A small cushion backs the cleaning tape where it wipes an MT ferrule. It has to let the tape follow flat faces and faces polished at 8°, tilted either way.

In mm, with y along the tool: it stands in a slot 1.3 wide (x) between two hard cheeks whose tops are at y 198.5. Its seat is at y 196.6, with a pocket 1.3 x 1.3 and 2.6 deep below. The tape is 3.4 wide (z) and 0.1 thick, and is dragged across in x. The ferrule is 2.5 high in x; its guide pins leave 3.9 free in z. The ferrule must never press on the cheeks. Force is about 2.6 N while wiping and up to 6.1 N at rest; expect it to sink up to 0.3. Nothing may bleed onto the glass. Quantity: 100,000 a year.

A hard pad would touch a tilted face along one edge only, so this one is an oil-free TPE of 60 Shore A, injection moulded. A matt cavity lowers the grip on the tape, and the gate sits on the root, where no tape runs.

The height follows from the tilt. At 8° the ferrule's edge comes forward by 1.25 x tan 8° = 0.18. With 0.3 of sink that makes 0.48, so the top stands 0.6 above the cheeks, at y 199.1.

The pad is 3.4 wide like the tape, which keeps it 0.25 from the pins on each side. It is 1.4 thick in a 1.3 slot, so the cheeks grip it without glue. Both top edges are rounded to 0.5, so the tape runs on and off smoothly. The root, 1.3 wide and 2 long, locates it in the pocket, and its 0.3 chamfer helps it in.

The model, in OpenSCAD:

```openscad
// Pad. A cushion of matt, oil-free TPE, 60 Shore A, which yields to a ferrule's
// 8 degree polish; the tape slides over it with a friction of about 0.5.

$fn = 96;

TAPE_W = 3.4;
PAD_T = 1.4;
PAD_TOP = 199.1;
CROWN_R = 0.5;
PAD_Y = 196.6;
ROOT_W = 1.3;
ROOT_L = 2;
ROOT_CHAMFER = 0.3;

eps = 0.01;

module cushion() {
    linear_extrude(TAPE_W, center = true)
        hull() {
            translate([-PAD_T / 2, PAD_Y])
                square([PAD_T, PAD_TOP - CROWN_R - PAD_Y]);
            for (s = [-1, 1])
                translate([s * (PAD_T / 2 - CROWN_R), PAD_TOP - CROWN_R])
                    circle(CROWN_R);
        }
}

// block from y up into the cushion, its section reduced by inset on every side
module root_block(y, inset) {
    translate([-PAD_T / 2 + inset, y, -ROOT_W / 2 + inset])
        cube([PAD_T - 2 * inset, PAD_Y + eps - y, ROOT_W - 2 * inset]);
}

// root
module root() {
    hull() {
        root_block(PAD_Y - ROOT_L + ROOT_CHAMFER, 0);
        root_block(PAD_Y - ROOT_L, ROOT_CHAMFER);
    }
}

module pad() {
    union() {
        cushion();
        root();
    }
}

pad();
```
